The pointer turns with the handle's hub and shows the switch position on a fixed dial. With its rear face to the dial, it must fit the hub at one angle only.

Use the dial's front face as datum, viewed from the front with the switch at OFF. The hub comes through, 12.65 mm in diameter, with three lengthwise grooves at right, left and bottom. Each is 2.1 mm wide, with its floor 5.5 mm from the axis. A collar, 17 mm across, is fixed on the hub with its rear face 5.1 mm in front of the dial.

The dial lies in a hood window 23.4 mm wide and 28.4 mm high. The hood's face is 3 mm in front of the dial.

OFF is at lower left, 45° below horizontal; ON is 90° clockwise from it, and a test position 45° anticlockwise. The marks are centred 13 to 14 mm from the axis.

Only slight friction loads it. Indoors; 30,000 a year.

At a wrong angle it could show OFF on a live switch, so the bore has three keys, at right, left and bottom. With none at the top, they enter the hub's grooves at one angle only. Back to front, a pointer with three equal keys would still go on. The arrow would then stand at lower right in OFF, and turn to the OFF mark when the switch is ON. The right-hand key is therefore 1 mm wider than the others, 2.9 mm at the dial. Back to front, it meets the 2.1 mm left-hand groove and cannot enter. The hub's designer is asked to widen the right-hand groove from 2.1 to 3.1 mm; without that, the pointer doesn't go on at all.

The arrow's tip reaches 12.6 mm from the axis to meet the marks. Between OFF and ON it passes the horizontal, where the window's edge is only 11.7 mm out. The arrow therefore runs in front of the hood: its plate is 1.7 mm thick and starts 3.3 mm from the dial, 0.3 mm clear of the hood's face.

Behind the plate a round skirt, 18.6 mm across, goes down through the window to 0.2 mm from the dial and keeps the dial in place. The collar in front leaves 0.1 mm, so the pointer is trapped without a fastener of its own.

It is injection moulded in red PA6; the load is slight, so it needs no glass.

The model, in CadQuery:

```python
"""Pointer at OFF, seen from the front: x to the right, y up, z toward the viewer. The dial's front face is at z = 111.5."""

from math import cos, radians, sin, tan
import cadquery as cq

DRAFT = 0.6
SHAFT_D = 12.6
COLLAR_Y = 116.6
DIAL_Y = 111.5


def polar(r, angle):
    return r * cos(radians(angle)), r * sin(radians(angle))


def at_z(z):
    return cq.Workplane("XY", origin=(0, 0, z))


# Angle and width at the dial of each key; the wide one keeps the pointer from going on back to front
KEYS = {0: 2.9, 180: 1.9, 270: 1.9}

pointer = (
    at_z(COLLAR_Y - 1.8)
    .polyline([polar(9, 225 - 22), polar(13, 225), polar(9, 225 + 22)])
    .close()
    .extrude(1.7)
    .edges("|Z")
    .edges("<(1,1,0)")
    .fillet(0.6)
)
collar = at_z(COLLAR_Y - 1.8).circle(18.6 / 2).extrude(DIAL_Y + 0.2 - COLLAR_Y + 1.8, taper=DRAFT)
part = at_z(COLLAR_Y - 1.8).circle(9.3).extrude(1.7).union(pointer).union(collar)

# The bore narrows toward the front, so its keys widen toward the front
depth = COLLAR_Y - DIAL_Y
spread = 2 * depth * tan(radians(DRAFT))
bore = at_z(DIAL_Y).circle(SHAFT_D / 2 + 0.25).extrude(depth, taper=DRAFT)
for a, width in KEYS.items():
    key = (
        at_z(COLLAR_Y)
        .center((5.55 + 7) / 2, 0)
        .rect(7 - 5.55 + spread, width + spread)
        .extrude(-depth, taper=DRAFT)
    )
    bore = bore.cut(key.rotate((0, 0, 0), (0, 0, 1), a))

result = part.cut(bore)
```
